An electric actuator lifts a snow plough's blade by pulling. Once lowered, the blade must ride up over bumps without moving the actuator. Design the piece between the actuator's rod and the blade's frame.

The rod is 20 mm round, with an 8.3 mm cross hole 10 mm from its tip; this is your datum. With the rod drawn right in, the actuator's body ends 15 mm behind the hole. On the frame, an 8 mm pin passes through two 6 mm lugs, 25 mm apart and rounded to 13 mm about the pin. The pin lies in line with the rod, parallel to its cross hole; you choose how far ahead. It must be free to move 15 mm toward the rod. Two plates on the frame begin 25 mm ahead of the pin, one 10 mm below its middle and the other 30 mm above; the rod comes down to the pin at a slant, which changes as the frame swings. An M8 bolt is 15 mm across the corners of its head.

The worst pull is 3.2 kN. Wet, salty, and 300 a year.

The piece must pull at one end of its travel and give way for 15 mm. A sleeve with a slot does this without springs. I turn it from 28 mm S235 bar, mill two flats 24 mm apart, which leave 0.5 mm to each lug, and powder coat it.

A 20.2 mm bore, 23 mm deep, takes the rod, and an M8 bolt holds it through 8.3 mm holes. The sleeve reaches 12 mm behind the bolt, which leaves 3 mm to the actuator's body. The walls at the flats are 1.9 mm, so the bolt bears at 3,200 / (2 × 1.9 × 8) = 105 MPa.

The bolt's head has to pass the lugs when the pin is fully back: 15 + 13 + 7.5 = 35.5 mm. I put the pin's far position at 36 mm from the bolt.

The slot is 8.3 mm wide with centres 15 mm apart. The pin pulls on 5.8 mm of steel at the tip. A 5 mm chamfer there keeps the nose clear of the frame's plates as it tilts: with the pin fully back, the nose's rim lies √(25² + 9²) = 26.6 mm from the pin, and the nearest edge of a plate √(25² + 10²) = 26.9 mm.

CAD program (FreeCAD, mm):

```python
"""Rod end. Sleeve on the lift actuator's rod; the plow hangs at the end of its slot.

The origin is the frame's pin in its far position, and z points away from the rod, whose cross hole lies at z = -36."""

import FreeCAD as App
import Part
from FreeCAD import Vector

SIDES = (1, -1)  # left, right
ROD_D = 20
EYE_HOLE = 8.3
ROD_END = 36
FLOAT = 15
ROD_END_D, ROD_END_FLATS, ROD_END_NOSE, ROD_END_SOCKET = 28, 24, 5, 12
ROD_END_Z, ROD_END_BORE = (-ROD_END - ROD_END_SOCKET, 10), (ROD_D + 0.2, ROD_END_SOCKET + ROD_D / 2 + 1)

base = Vector(0, 0, ROD_END_Z[0])
end = Part.makeCylinder(ROD_END_D / 2, ROD_END_Z[1] - ROD_END_Z[0], base)
end = end.makeChamfer(ROD_END_NOSE, [e for e in end.Edges if abs(e.BoundBox.ZMin - ROD_END_Z[1]) < 0.01])
end = end.rotated(Vector(0, 0, 0), Vector(0, 0, 1), 90)  # the seam goes to a flat
end = end.cut(Part.makeCylinder(ROD_END_BORE[0] / 2, ROD_END_BORE[1], base))

for s in SIDES:
    y = s * (ROD_END_FLATS + ROD_END_D) / 2
    end = end.cut(Part.makeBox(ROD_END_D, ROD_END_D, 4 * ROD_END,
                               Vector(-ROD_END_D / 2, y - ROD_END_D / 2, -2 * ROD_END)))

r = EYE_HOLE / 2
y = -ROD_END_D
slot = Part.Wire([
    Part.Arc(Vector(r, y, 0), Vector(0, y, r), Vector(-r, y, 0)).toShape(),
    Part.LineSegment(Vector(-r, y, 0), Vector(-r, y, -FLOAT)).toShape(),
    Part.Arc(Vector(-r, y, -FLOAT), Vector(0, y, -FLOAT - r), Vector(r, y, -FLOAT)).toShape(),
    Part.LineSegment(Vector(r, y, -FLOAT), Vector(r, y, 0)).toShape(),
])
end = end.cut(Part.Face(slot).extrude(Vector(0, 2 * ROD_END_D, 0)))
end = end.cut(Part.makeCylinder(r, 2 * ROD_END_D, Vector(0, y, -ROD_END), Vector(0, 1, 0)))

result = end.removeSplitter()
Part.show(result)
```
